An incubator's shelves hang from vertical rails on the chamber's side walls, two on each side. I need the rail. Heights are from the chamber floor, projections from the side wall.

- Wall: flat from 30 to 700 mm high. Two M4 weld nuts stand on it at 49 and 645 high, each 10 mm in diameter and 8 tall, with a 16 mm base.
- Shelf hooks: flat, 1.5 mm thick, with a neck 13.5 mm high. The hook grips the rail's face in a throat of 1.3 mm, and its toe reaches 4.3 mm behind the front of that face and 5 mm above the neck.
- The hooks bear on the rail at a projection of 9 mm. Their necks rest at heights from 102 to 612, in steps of 30.
- Load: up to 85 N on one hook, with a loaded shelf drawn 160 mm out.
- A 500 mm panel must pass between left and right rails, 530 mm from wall to wall.

It is wiped with 70% ethanol. Quantity: 4000 a year.

The hooks settle most of this rail. Their throat is 1.3 mm, so the face is 1 mm sheet. Resting on nuts 8 mm tall, it lies at the 9 mm projection where the hooks bear.

I fold the sheet into a channel 20 mm wide. Its two flanges reach the wall and support the face between the nuts, which are 596 mm apart. Inside, 18 mm clears the nuts' 16 mm bases.

Eighteen slots, 2 × 14 mm, stand at 30 mm pitch. They leave a hook 0.5 mm of play in width and in height, and 16 mm of metal between slots gives the toe a place to catch. Under 85 N the slot's lower edge bears 85 ÷ (1.5 × 1) = 57 MPa, which 304 carries easily.

With a screw head of about 3 mm the rail projects 12 mm, so the 500 mm panel passes. The equal slots suit a turret punch with one tool; two bends follow.

The part in OpenSCAD (millimetres):

```openscad
// Upright. The wall is at x = 0, and z = 0 is the rail's middle, 347 mm above the chamber floor.
// UPRIGHT_Z and SHELF_Z count from the ground under the incubator, 413 mm below the chamber floor.

$fn = 96;

T = 1;
CLEAR = 4.5;
UPRIGHT_Z = 760;
UPRIGHT_L = 620;
UPRIGHT_DEEP = 9;
UPRIGHT_WIDE = 20;
UPRIGHT_SCREW = 298;
NOTCH = [2, 14];
NOTCH_PITCH = 30;
NOTCHES = 18;
CLIP_SEAT = 15;
SHELF_Z = [500, 680, 860];

module side(x = 0) {
    translate([x, 0, 0]) rotate([90, 0, 90]) children();
}

module drill(points, d, reach = 6) {
    for (p = points)
        translate(p) cylinder(d = d, h = 2 * reach, center = true);
}

module pierce(points, size, reach = 6) {
    for (p = points)
        translate(p) cube([size[0], size[1], 2 * reach], center = true);
}

// Rectangle through the bend centres, running out past the open side
module bend_centres() {
    translate([-UPRIGHT_DEEP, -UPRIGHT_WIDE / 2 + 2 * T])
        square([2 * UPRIGHT_DEEP - 2 * T, UPRIGHT_WIDE - 4 * T]);
}

// Bent sheet: a channel open towards -x, with inner radius T and outer radius 2 * T
module section() {
    intersection() {
        difference() {
            offset(r = 2 * T) bend_centres();
            offset(r = T) bend_centres();
        }
        translate([0, -UPRIGHT_WIDE])
            square([2 * UPRIGHT_DEEP, 2 * UPRIGHT_WIDE]);
    }
}

difference() {
    linear_extrude(height = UPRIGHT_L, center = true) section();
    side(UPRIGHT_DEEP) {
        pierce([for (k = [0 : NOTCHES - 1])
            [0, SHELF_Z[0] + CLIP_SEAT - UPRIGHT_Z + NOTCH[1] / 2 + k * NOTCH_PITCH]], NOTCH);
        drill([[0, -UPRIGHT_SCREW], [0, UPRIGHT_SCREW]], CLEAR);
    }
}
```
